Two blocks of a suction tool stand 24 mm apart, face to face, and vacuum at 0.8 bar below atmosphere must cross the gap between them. Each block has a socket 12.8 mm in diameter and 8 mm deep, on a common axis, with a 6.5 mm air passage behind it. Both blocks are bolted to the same beam, so the link carries air and no load; its joints must be airtight and are never opened. Each tool has two such links, 400 a year.

With no load to carry, a plain piece of drawn 6061 tube does the job, sawn to length with no threads or seal grooves. Its 12.7 mm outside leaves 0.05 mm all round in the sockets, a gap for adhesive that seals and holds at once.

From socket floor to socket floor is 24 + 2 x 8 = 40 mm. The tube is 39 mm long, so it cannot hold the blocks apart when they are screwed down, and it still sits at least 7 mm deep at each end. A 2 mm wall leaves an 8.7 mm bore, wider than the 6.5 mm passages, so the pipe does not throttle the flow.

The part in CadQuery (millimetres):

```python
"""Vacuum pipe."""

import cadquery as cq

BODY_L = 80
PIPE_D, PIPE_WALL, PIPE_SOCKET = 12.7, 2, 8
END_Y = (64, 98)

length = END_Y[0] - BODY_L / 2 + 2 * PIPE_SOCKET - 1
pipe = (
    cq.Workplane("XY")
    .circle(PIPE_D / 2)
    .circle(PIPE_D / 2 - PIPE_WALL)
    .extrude(length)
)

result = pipe
```
